- Closes the underside of a mini servo, supports its circuit board and clamps the lead's grommet.
- Datum: middle of the base, z up. It meets a 28 × 13 mm case at z 6.3.
- Four 1.4 mm screws at (±12.25, ±4.9), heads Ø2.5 × 1.05, pull it upward.
- Board: underside z 8.8, x −0.1 to 12.6, 10.3 mm wide, pressed down by foam.
- The case's inner corners, free for locating, lie at x −0.22 and 10.53, y ±5.28.
- Motor above x −6.29: Ø12, 10 across flats, end face z 1.8, tail Ø5 to z 1.2. It must not drop if its adhesive lets go.
- Grommet at the +x end, centre z 5.2: neck 5 × 2.5 mm, to be squeezed.
- V-0 required; dry use; 200,000 a year.

A tray with a 1 mm floor and walls of about 1.2 mm does this job, injection moulded in V-0 ABS.

Four posts, 1.2 mm square, rise 2.5 mm past the seam. They carry the board and also locate the cover, with about 0.05 mm of play in the case's corners. Below the seam they become ribs joined to the wall, so only the short upper part stands free.

Four steps end 0.15 mm under the motor. They catch it if the adhesive fails, but don't push on it when the screws are tightened.

The grommet's notch is 2.2 mm deep for a 2.5 mm neck, and narrower than the neck too, so closing the case grips the lead. The screw heads sit in recesses 0.9 mm deep and stand 0.15 mm proud. The mould's gate is in a central dimple, which keeps its pip from standing out of the base.

The model, in FreeCAD:

```python
"""Bottom cover. Origin: the middle of the base."""

import math
import FreeCAD as App
import Part
from FreeCAD import Vector

LENGTH = 28
WIDTH = 13
DRAFT = 0.5
LOW_SEAM = 6.3
CORNER_R = 0.6
BASE_EDGE_R = 0.25
SCREW_X, SCREW_Y = 12.25, 4.9
RECESS_R, RECESS_DEPTH = 1.55, 0.9
DIMPLE_D, DIMPLE_DEPTH, GATE_D = 2, 0.3, 0.8
ROOM_X, ROOM_Y, POST_R, MOTOR_ROOM_R = 12.75, 5.3, 1.7, 6.15  # half sizes at the lower seam, and the corner posts
LEAD_IN = 0.2
FLOOR_T, PEDESTAL_R, INSIDE_R, MOTOR_GAP = 1, 2.4, 0.3, 0.15
DECK_UNDER = 16.8
SHUT_OFF = 3
RIB_T = 1.25
RIB_SPREAD = 2
CORNER_RIB_X = -0.15
WALL = 1
BOARD_POST, POST_PLAY = 1.2, 0.05
STAGES = [(7, 34, 0.3), (13, 52, 0.2), (8, 32, 0.325), (8, 20, 0.51)]  # pinion, wheel, module
CENTRES = [module * (pinion + wheel) / 2 for pinion, wheel, module in STAGES]
OUTPUT_X = 7
CENTRE_X = OUTPUT_X - CENTRES[3]
MOTOR_X = CENTRE_X - CENTRES[0]
MOTOR_FLATS = 10
MOTOR_L = 15
SCREW_CLEAR = 1.5
BOARD_Z = 8.8
GROMMET_Z = 5.2
NOTCH_W = 4.8
SCREWS = [(sx * SCREW_X, sy * SCREW_Y) for sx in (-1, 1) for sy in (-1, 1)]
MOTOR_UNDER = DECK_UNDER - MOTOR_L


def lean(height, angle=DRAFT):
    return height * math.tan(math.radians(angle))


def drafted(x, y, z, length, width, height, angle=DRAFT):
    """A level rectangle drawn up (or down, if height is negative), narrowing by the draft angle."""
    h = abs(height)
    d = lean(h, angle)
    block = Part.makeWedge(-length / 2, 0, -width / 2, -width / 2 + d, -length / 2 + d,
                           length / 2, h, width / 2, width / 2 - d, length / 2 - d)
    block.rotate(Vector(0, 0, 0), Vector(1, 0, 0), math.copysign(90, height))
    block.translate(Vector(x, y, z))
    return block


def rounded_corner(x, y, z, height, low_r, high_r, end_x=LENGTH, end_y=WIDTH):
    """A drafted block with one round corner, centred on x, y, that runs out to end_x, end_y."""
    top = z + height
    quarter = Part.makeCone(low_r, high_r, height, Vector(x, y, z), Vector(0, 0, 1), 90)
    quarter.rotate(Vector(x, y, z), Vector(0, 0, 1), 180)
    side = Part.Face(Part.makePolygon([
        Vector(x, y - low_r, z), Vector(x, end_y, z), Vector(x, end_y, top),
        Vector(x, y - high_r, top), Vector(x, y - low_r, z)]))
    front = Part.Face(Part.makePolygon([
        Vector(x - low_r, y, z), Vector(end_x, y, z), Vector(end_x, y, top),
        Vector(x - high_r, y, top), Vector(x - low_r, y, z)]))
    return quarter.multiFuse([side.extrude(Vector(end_x - x, 0, 0)),
                              front.extrude(Vector(0, end_y - y, 0))]).removeSplitter()


def both_sides(shape):
    return [shape, shape.mirror(Vector(0, 0, 0), Vector(0, 1, 0))]


def four_corners(shape):
    pair = both_sides(shape)
    return pair + [s.mirror(Vector(0, 0, 0), Vector(1, 0, 0)) for s in pair]


def lower_room():
    """The tray's room: round at the motor's end, with two screw posts at the other."""
    height = LOW_SEAM - FLOOR_T
    d = lean(height)
    end = Part.makeCone(MOTOR_ROOM_R - d, MOTOR_ROOM_R, height, Vector(MOTOR_X, 0, FLOOR_T))
    rest = Part.makeBox(LENGTH, WIDTH, height, Vector(MOTOR_X, -WIDTH / 2, FLOOR_T))
    room = drafted(0, 0, LOW_SEAM, 2 * ROOM_X, 2 * ROOM_Y, -height)
    room = room.common(end.fuse(rest).removeSplitter())
    room = room.cut(both_sides(rounded_corner(SCREW_X, SCREW_Y, FLOOR_T, height, POST_R + d, POST_R)))
    room = room.removeSplitter()
    return room.makeFillet(INSIDE_R, [e for e in room.Edges if e.CenterOfMass.z < FLOOR_T + 0.001])


corners = four_corners(rounded_corner(CORNER_R - LENGTH / 2, CORNER_R - WIDTH / 2, 0, LOW_SEAM,
                                      CORNER_R - lean(LOW_SEAM), CORNER_R, 0, 0))
cover = corners[0].multiFuse(corners[1:]).removeSplitter()
cover = cover.cut(four_corners(rounded_corner(SCREW_X, SCREW_Y, 0, RECESS_DEPTH,
                                              RECESS_R, RECESS_R - lean(RECESS_DEPTH, 3))))
cover = cover.makeFillet(BASE_EDGE_R, [e for e in cover.Edges if e.CenterOfMass.z < 0.001])

# the tray's room, with a pedestal over each recess
step_h = MOTOR_UNDER - MOTOR_GAP - FLOOR_T
pedestals = four_corners(rounded_corner(SCREW_X, SCREW_Y, FLOOR_T, step_h,
                                        PEDESTAL_R, PEDESTAL_R - lean(step_h, 3)))
cover = cover.cut(lower_room().cut(pedestals))

# four posts rise into the case above, locate in its corners and carry the board
ends = (CORNER_RIB_X - POST_PLAY + BOARD_POST / 2, SCREW_X - POST_R - POST_PLAY - BOARD_POST / 2)
posts = [(x, side * (ROOM_Y - POST_PLAY - BOARD_POST / 2)) for x in ends for side in (-1, 1)]
added = []
for x, y in posts:
    post = drafted(x, y, LOW_SEAM, BOARD_POST, BOARD_POST, BOARD_Z - LOW_SEAM)
    added.append(post.makeChamfer(LEAD_IN, [e for e in post.Edges if e.CenterOfMass.z > BOARD_Z - 0.001]))

# up to the seam they are ribs, joined to the wall and to the screw posts
grow = lean(LOW_SEAM - FLOOR_T)
for x, y in posts:
    past = WALL if x > OUTPUT_X else 0
    added.append(drafted(x + past / 2, y + math.copysign(WALL / 4, y), FLOOR_T,
                         BOARD_POST + past + 2 * grow, BOARD_POST + WALL / 2 + 2 * grow, LOW_SEAM - FLOOR_T))

# steps under the motor's end cap
for sx in (-1, 1):
    for sy in (-1, 1):
        added.append(drafted(MOTOR_X + sx * RIB_SPREAD, sy * (MOTOR_FLATS - 0.4) / 2, FLOOR_T, RIB_T, 1.8, step_h))
cover = cover.multiFuse(added).removeSplitter()

grommet_notch = drafted(ROOM_X, 0, LOW_SEAM, 4, NOTCH_W, 2 * (GROMMET_Z - LOW_SEAM), SHUT_OFF)
cover = cover.cut(grommet_notch)

# gate dimple with its pip
cover = cover.cut(Part.makeCone(DIMPLE_D / 2, DIMPLE_D / 2 - DIMPLE_DEPTH, DIMPLE_DEPTH))
cover = cover.fuse(Part.makeCone(GATE_D / 2, GATE_D / 2 - 0.02, DIMPLE_DEPTH))

hole_h = LOW_SEAM - RECESS_DEPTH
cover = cover.cut([Part.makeCone(SCREW_CLEAR / 2, SCREW_CLEAR / 2 + lean(hole_h), hole_h, Vector(x, y, RECESS_DEPTH))
                   for x, y in SCREWS])

result = cover.removeSplitter()
Part.show(result)
```
